- A link of load chain can stick in the liftwheel's groove and be carried round. This part peels it out below the wheel.
- Datum: wheel axis and the middle plane of the chain, mm, y up.
- The wheel's groove is 9.6 wide and its floor 33 in diameter.
- Both strands hang down beside the part; their inner edges are at x = ±17.1 when an upright link is level with the axis. The wheel has four pockets, and each time a flat link is level the edges come in to x = ±13.8.
- Two 8 mm cross pins carry it, at (0, -42) and (0, -62). Spacers on them leave a gap of 6 in the middle plane.
- A steel chain entry lies below, with its top at y = -72.
- A stuck link pushes sideways, in the plane of the wheel. The force isn't known.
- Needed: 4,000 a year, for oily chain and dusty rooms.

The stripper is a flat blade that stands in the groove from below, so laser cutting from 5 mm S355 gives its whole form.

Its upper edge is hollowed to a radius of 17.2 mm and follows the groove's floor at 0.7 mm. The two horns left beside the hollow reach up to 12.5 mm below the axis. A link that stays in the groove meets the blade's flank and is pushed out into its strand.

The blade is 26 mm wide at the top and 20 mm at the foot. A strand that hangs properly is 4 mm away when an upright link is level with the axis, but only 1 mm when a flat link is. The blade's play on its pins can take 0.5 mm of that, so the strand still clears. It ends 1 mm above the chain entry.

Two pins keep it from turning when a link pushes on one side. The holes are 8.3 mm, loose enough to slip on by hand. Between the spacers it can shift 0.5 mm either way, and 1.8 mm then still separates it from the groove's wall. How it stands up to a jammed link is to be tested.

The model, in CadQuery:

```python
"""Stripper."""

import cadquery as cq

CROSS_PIN = 8
LIFT_GROOVE_D = 33
STRIPPER_T, STRIPPER_SIDE, STRIPPER_PINS = 5, [(13, -12.5), (10, -71)], [(0, -42), (0, -62)]

groove = cq.Workplane("XY").circle(LIFT_GROOVE_D / 2 + 0.7).extrude(STRIPPER_T, both=True)

stripper = (
    cq.Workplane("XY")
    .polyline([(-x, y) for x, y in STRIPPER_SIDE] + STRIPPER_SIDE[::-1])
    .close()
    .extrude(STRIPPER_T / 2, both=True)
    .cut(groove)
    .edges("|Z")
    .edges("<Y")
    .fillet(4)
    .faces(">Z")
    .workplane(origin=(0, 0, 0))
    .pushPoints(STRIPPER_PINS)
    .hole(CROSS_PIN + 0.3)
)

result = stripper
```
